We need the top half of an open ball that guards a 180 g quadcopter. Datum: ball centre, z up, azimuth from +x. The outside is a 200 mm sphere, and air must pass freely.

- The lower half ends at z −15 but rises in five teeth to z 17, at azimuths 18°, 90°, 162°, 234° and 306°. Tooth sides run from 12.5° off centre at the top to 23.5° at the foot.
- Each tooth has two holes for 1.4 mm screws from below, 94.5 mm out and 9 mm either side of its centre line.
- Holes for 1.7 mm screws lie at radius 93.6, azimuths 54°, 126°, 198°, 270° and 342°. There the airframe's feet lie between the halves: 18 mm wide, z −16.4 to −13.7, out to radius 96.5, each with a radial slot of 3.65 × 4.15 mm. They must be able to slide.
- Propellers sweep 37.3 mm about (±39.2, ±39.2), z −4 to 2.

Knocks reach 39 N. Yearly need: 100,000.

The guard has to bend and come back, and weigh little, so I mould it in polypropylene. The lattice is a football pattern with ribs 2.1 to 2.9 mm wide and 1.9 mm deep, and 3 mm spokes up to an open ring.

The part leaves its mould along z. The windows' walls fan out from a radius of 40 mm, which gives the ribs draft, and the gussets at the bars have upright edges.

The lower edge follows the given teeth. Above each one a bar carries two 4.2 mm bosses with 1.1 mm pilots, closed by 0.6 mm of skin so that no screw shows from above. At each foot a ledge covers the top, and a 3.4 mm boss passes through the slot to the lower half. The screw should pull on that boss and not on the foot, which has 0.37 mm of radial float. As drawn this isn't assured: boss and foot are both 2.7 mm high, with no play between them, so a foot moulded 0.05 mm too thick is clamped and can't slide. Before the mould is made, the roof of the foot's pocket must rise by 0.15 mm to z −13.55, while the boss still ends at z −16.4; that leaves 1.15 mm of ledge above the foot. Strength at 39 N has to be shown by drop tests.

The model, in build123d:

```python
"""Upper cage."""

import functools
import math
from build123d import *

DRAFT, DEEP_DRAFT = 0.7, 0.6
PILOT_14 = 1.1
PILOT_17 = 1.35
BOSS_17 = 3.6
BALL_R = 100
BALL_Z = 85.5
BALL_TOP = 89.2
RIB_DEPTH = 1.9
SECTOR = 72
NOSE = -90
MERIDIANS = [NOSE + SECTOR / 2 + k * SECTOR for k in range(5)]
LEDGES = [NOSE + k * SECTOR for k in range(5)]
APEX, SHOULDER, BAR_END = (0, 44), (22, 58.7), (12.5, 79.8)
LEDGE_END, LOW_SHOULDER, LOW_APEX = (23.5, 98.4), (13.6, 120.3), (36, 136)
BAR_ROOT, LEDGE_ROOT = (11.3, 79.8), (25, 98.4)  # where the pentagons' sides meet the bars
UPPER_GUSSET, LOWER_GUSSET = [(15.1, 68), (14.3, 88)], [(20.9, 110), (21.3, 90)]  # lines of the gussets' upright edges
RIB_W, SPOKE_W, MERIDIAN_W, LINK_W = 2.9, 3, 2.1, 4.2
TOP_RING_Z, BASE_RING_Z = 88.1, -83.8  # where the windows meet the rings
RING_FLAT = 0.9
UPPER_BAR_Z, LOWER_BAR_Z = (15, 20.5), (-17.7, -11.7)
UPPER_SEAM_Z, LOWER_SEAM_Z = 17, -15
WINDOW_R, WINDOW_SHARP_R, GUSSET_R = 3, 0.8, 10
WINDOW_FOCUS = 40  # the windows' walls fan out from this radius, which gives the ribs their draft
MERIDIAN_FLARE = 0.4  # under the bar, for draft
KEEL_LEAN, KEEL_END_Z = 2.5, -30  # the meridian rib's inner face, along which the mould's halves close
BAR_BOSS_R, BAR_BOSS_Y, BAR_BOSS_D, BAR_BOSS_Z = 94.5, 9, 4.2, (15.8, 20.9)
BAR_BOSS_SKIN = 0.6
NODE_RIBS = [(13.4, 95.6, 23, 16.5), (22.7, 95.9, -21.5, -14)]  # azimuth, inner radius, heights of root and tip
LEDGE_R, LEDGE_W, LEDGE_Z = 90.5, 22.5, (-17.7, -12.4)
LEDGE_SCREW_R = 93.6
FOOT_R, FOOT_W, FOOT_Z = (90, 96.5), 18, (-16.4, -13.7)
FOOT_PLAY, FOOT_FLOAT = 0.15, 0.25  # each foot is slotted toward the middle, so that frame and cage may shrink unlike


def level(z):
    return Plane.XY.offset(z)


def polar(r, angle):
    return r * math.cos(math.radians(angle)), r * math.sin(math.radians(angle))


def pegs(points, d, z0, z1, mode=Mode.ADD, draft=0.0):
    """Round bosses or holes from z0 to z1; with draft they narrow toward z1."""
    far = d / 2 - abs(z1 - z0) * math.tan(math.radians(draft))
    planes = [Plane((x, y, z0), z_dir=(0, 0, z1 - z0)) for x, y in points]
    add([Solid.make_cone(d / 2, far, abs(z1 - z0), p) if draft else Solid.make_cylinder(d / 2, abs(z1 - z0), p) for p in planes], mode=mode)


def slab(x, y, z, mode=Mode.ADD, draft=0.0, turns=(0,)):
    """A block between two values of x, y and z, once for each turn about the z axis; with draft it narrows toward the second z."""
    long, wide, high = (abs(b - a) for a, b in (x, y, z))
    lean, way = high * math.tan(math.radians(draft)), math.copysign(1, z[1] - z[0])
    foot = Plane((min(x), max(y) if way > 0 else min(y), z[0]), x_dir=(1, 0, 0), z_dir=(0, -way, 0))
    block = Solid.make_wedge(long, high, wide, lean, lean, long - lean, wide - lean, foot)
    add([block.rotate(Axis.Z, turn) for turn in turns], mode=mode)


def about(middle, size):
    return middle - size / 2, middle + size / 2


def slope(height, draft=DEEP_DRAFT):
    return abs(height) * math.tan(math.radians(draft))


def node(azimuth, angle):
    return Vector(*polar(BALL_R * math.sin(math.radians(angle)), azimuth), BALL_R * math.cos(math.radians(angle)))


def opposite(place):
    return SECTOR - place[0], place[1]


def rib_edge(a, b, width):
    """The plane of a window's edge beside the rib from node a to node b; seen from outside, the window lies to the left."""
    return node(*a).cross(node(*b)).normalized(), width / 2


def level_edge(z, side):
    return Vector(0, 0, side), side * z


def flared_edge():
    """The meridian rib's edge where it crosses the equator."""
    a, b, c = (node(0, angle) + Vector(0, MERIDIAN_W / 2 + flare) for angle, flare in ((BAR_END[1], MERIDIAN_FLARE), (LEDGE_END[1], 0), (LOW_SHOULDER[1], 0)))
    normal = (b - a).cross(c - b).normalized()
    return normal, normal.dot(b)


def window(centre, aim, edges):
    """The cutter of one window, from its edges in turn, each with the radius of the corner that follows it. aim: the node under which its focus lies."""
    centre = node(*centre)
    corners = []
    for ((n, d), _), ((m, e), _) in zip(edges, edges[1:] + edges[:1]):
        along = n.cross(m)
        foot = (m.cross(along) * d + along.cross(n) * e) / along.length**2
        reach = along.normalized() * math.sqrt(BALL_R**2 - foot.length**2)
        corners.append(min(foot + reach, foot - reach, key=lambda p: (p - centre).length))
    plane = Plane(centre * 1.03, z_dir=centre)
    focus = node(*aim) * (WINDOW_FOCUS / BALL_R)

    def flat(point):
        ray = point - focus
        local = plane.to_local_coords(focus + ray * ((plane.origin - focus).dot(plane.z_dir) / ray.dot(plane.z_dir)))
        return local.X, local.Y

    with BuildSketch() as outline:
        with BuildLine():
            for ((n, d), _), a, b in zip(edges, corners[-1:] + corners[:-1], corners):
                middle = n * d + ((a + b) / 2 - n * d).normalized() * math.sqrt(BALL_R**2 - d**2)
                ThreePointArc(flat(a), flat(middle), flat(b)) if abs(n.Z) == 1 or (b - a).length > BALL_R / 2 else Line(flat(a), flat(b))
        make_face()
        for corner, (_, radius) in zip(corners, edges):
            fillet(outline.vertices().sort_by_distance(flat(corner))[0], radius)
    outer = outline.sketch.faces()[0].outer_wire()
    inner = outer.scale(0.6, about=tuple(plane.to_local_coords(focus)))
    return Solid.make_loft([plane * inner, plane * outer], ruled=True)


def windows():
    """The windows of one sector: those midway between two meridian ribs, and those on either side of the first rib."""
    top, foot = (0, 10), (0, 170)
    round_, sharp = WINDOW_R, WINDOW_SHARP_R
    whole = [
        window((36, 44), (36, 44), [(rib_edge(top, APEX, SPOKE_W), round_), (rib_edge(APEX, SHOULDER, RIB_W), 2 * round_), (rib_edge(SHOULDER, opposite(SHOULDER), RIB_W), 2 * round_),
                          (rib_edge(opposite(SHOULDER), opposite(APEX), RIB_W), round_), (rib_edge(opposite(APEX), opposite(top), SPOKE_W), round_), (level_edge(TOP_RING_Z, -1), round_)]),
        window((36, 78), (36, 78), [(rib_edge(SHOULDER, BAR_ROOT, RIB_W), GUSSET_R), (rib_edge(*UPPER_GUSSET, 0), sharp), (rib_edge(BAR_END, LEDGE_END, LINK_W), sharp),
                          (level_edge(LOWER_BAR_Z[1], 1), sharp), (rib_edge(opposite(LEDGE_END), opposite(BAR_END), LINK_W), sharp),
                          (rib_edge(opposite(UPPER_GUSSET[1]), opposite(UPPER_GUSSET[0]), 0), GUSSET_R), (rib_edge(opposite(BAR_ROOT), opposite(SHOULDER), RIB_W), round_),
                          (rib_edge(opposite(SHOULDER), SHOULDER, RIB_W), round_)]),
        window((36, 116), (36, 80), [(rib_edge(LEDGE_ROOT, LOW_SHOULDER, RIB_W), 2 * round_), (rib_edge(LOW_SHOULDER, LOW_APEX, RIB_W), round_), (rib_edge(LOW_APEX, opposite(LOW_SHOULDER), RIB_W), 2 * round_),
                           (rib_edge(opposite(LOW_SHOULDER), opposite(LEDGE_ROOT), RIB_W), sharp), (level_edge(LOWER_BAR_Z[0], -1), sharp)]),
    ]
    meridian = rib_edge(top, foot, MERIDIAN_W)
    beside = [
        window((10, 63), (6, 100), [(meridian, sharp), (level_edge(UPPER_BAR_Z[1], 1), sharp), (rib_edge(BAR_ROOT, SHOULDER, RIB_W), 2 * round_), (rib_edge(SHOULDER, APEX, RIB_W), sharp)]),
        window((11, 100), (6, 80), [(flared_edge(), sharp), (rib_edge((-LOW_SHOULDER[0], LOW_SHOULDER[1]), LOW_SHOULDER, RIB_W), round_), (rib_edge(LOW_SHOULDER, LEDGE_ROOT, RIB_W), GUSSET_R),
                           (rib_edge(*LOWER_GUSSET, 0), sharp), (rib_edge(LEDGE_END, BAR_END, LINK_W), sharp), (level_edge(UPPER_BAR_Z[0], -1), sharp)]),
        window((15, 135), (15, 135), [(meridian, round_), (level_edge(BASE_RING_Z, 1), round_), (rib_edge((LOW_APEX[0], 170), LOW_APEX, SPOKE_W), round_), (rib_edge(LOW_APEX, LOW_SHOULDER, RIB_W), 2 * round_),
                           (rib_edge(LOW_SHOULDER, (-LOW_SHOULDER[0], LOW_SHOULDER[1]), RIB_W), sharp)]),
    ]
    return whole + beside + [w.mirror(Plane.XZ) for w in beside]


@functools.cache
def lattice():
    """The whole ball with its windows."""
    top, foot = (Vector(math.sqrt(BALL_R**2 - z**2), z) for z in (BALL_TOP, -BALL_Z))
    flat, inside = Vector(RING_FLAT, 0), 1 - RIB_DEPTH / BALL_R
    inner_top, inner_foot = (Vector(r, math.copysign(math.sqrt((BALL_R * inside) ** 2 - r**2), end.Y)) for end in (top, foot) for r in [end.X - RING_FLAT + 0.05])
    cutters = [w.rotate(Axis.Z, turn) for w in windows() for turn in MERIDIANS]
    back = math.sqrt((BALL_R - RIB_DEPTH) ** 2 - UPPER_SEAM_Z**2) - 0.1
    with BuildPart() as keel:  # the meridian rib is straight inside where it crosses the equator
        with BuildSketch(Plane.XZ):
            Polygon((back, UPPER_SEAM_Z), (back - slope(UPPER_SEAM_Z - KEEL_END_Z, KEEL_LEAN), KEEL_END_Z), (back + 1.7, -UPPER_SEAM_Z + 1), (BALL_R - 1, 0), (back + 1.5, UPPER_SEAM_Z), align=None)
        extrude(amount=MERIDIAN_W, both=True)
    with BuildPart() as ball:
        with BuildSketch(Plane.XZ.rotated((0, 0, NOSE))):
            with BuildLine():
                ThreePointArc(top, (BALL_R, 0), foot)
                Polyline(foot, foot - flat, inner_foot)
                ThreePointArc(inner_foot, (BALL_R * inside, 0), inner_top)
                Polyline(inner_top, top - flat, top)
            make_face()
        revolve(axis=Axis.Z)
        add([keel.part.rotate(Axis.Z, turn) for turn in MERIDIANS])
        add(cutters, mode=Mode.SUBTRACT)
    return ball.part


@functools.cache
def below_seam(reach=BALL_R + 5):
    """All that lies under the zigzag seam between the cage's halves."""
    n = node(*BAR_END).cross(node(*LEDGE_END))
    across = lambda x, z: -(n.X * x + n.Z * z) / n.Y
    low = LOWER_SEAM_Z - 1
    ends = [Wire.make_polygon([(x, side * across(x, z), z) for side, z in ((1, low), (1, UPPER_SEAM_Z), (-1, UPPER_SEAM_Z), (-1, low))]) for x in (0.7 * BALL_R, reach)]
    tooth = Solid.make_loft(ends, ruled=True)
    with BuildPart() as room:
        pegs([(0, 0)], 3 * reach, LOWER_SEAM_Z, -reach)
        add([tooth.rotate(Axis.Z, turn) for turn in MERIDIANS])
    return room.part


def bar_screws():
    return [tuple(Vector(BAR_BOSS_R, side * BAR_BOSS_Y).rotate(Axis.Z, turn))[:2] for turn in MERIDIANS for side in (1, -1)]


def ledge_screws():
    return [polar(LEDGE_SCREW_R, turn) for turn in LEDGES]


def cage_fittings(boss_z, ledge_z, node_rib):
    """One half's share of the bars' bosses and of the ledges, and the small ribs behind its nodes."""
    azimuth, inner, start, end = node_rib
    with BuildPart() as fittings:
        with BuildSketch(level(boss_z[0])):
            with PolarLocations(0, 5, MERIDIANS[0]), Locations((BAR_BOSS_R, BAR_BOSS_Y), (BAR_BOSS_R, -BAR_BOSS_Y)):
                Circle(BAR_BOSS_D / 2)
                Rectangle(BAR_BOSS_D / 2 + 0.3, BAR_BOSS_D, align=(Align.MIN, Align.CENTER))
        extrude(amount=boss_z[1] - boss_z[0], taper=DRAFT)
        with BuildSketch(level(ledge_z[0])):
            with PolarLocations(LEDGE_R, 5, NOSE):
                RectangleRounded(BALL_R - LEDGE_R + 2, LEDGE_W, 1.5, align=(Align.MIN, Align.CENTER))
            Circle(BALL_R - 2.3, mode=Mode.INTERSECT)
        extrude(amount=ledge_z[1] - ledge_z[0])
        slab((inner, BALL_R - 3), about(0, 1), (start, end), draft=DRAFT, turns=[turn + side * azimuth for turn in MERIDIANS for side in (1, -1)])
    return fittings.part


def foot_pockets():
    slab((LEDGE_R - 1, FOOT_R[1] + FOOT_PLAY + FOOT_FLOAT), about(0, FOOT_W + 2 * FOOT_PLAY), FOOT_Z, Mode.SUBTRACT, turns=LEDGES)


ball, seam = lattice(), below_seam()
fittings = cage_fittings((UPPER_SEAM_Z, BAR_BOSS_Z[1]), (LOWER_SEAM_Z, LEDGE_Z[1]), NODE_RIBS[0])
with BuildPart() as half:
    add(ball)
    add(seam, mode=Mode.SUBTRACT)
    add(fittings)
    foot_pockets()
    pegs(ledge_screws(), BOSS_17 - 0.2, FOOT_Z[1], FOOT_Z[0], draft=2 * DRAFT)  # passes through the leg's foot
    pegs(ledge_screws(), PILOT_17 + 0.05, FOOT_Z[0], LEDGE_Z[1], Mode.SUBTRACT, DRAFT)
    pegs(bar_screws(), PILOT_14, UPPER_SEAM_Z, BAR_BOSS_Z[1] - BAR_BOSS_SKIN, Mode.SUBTRACT)

result = half.part
```
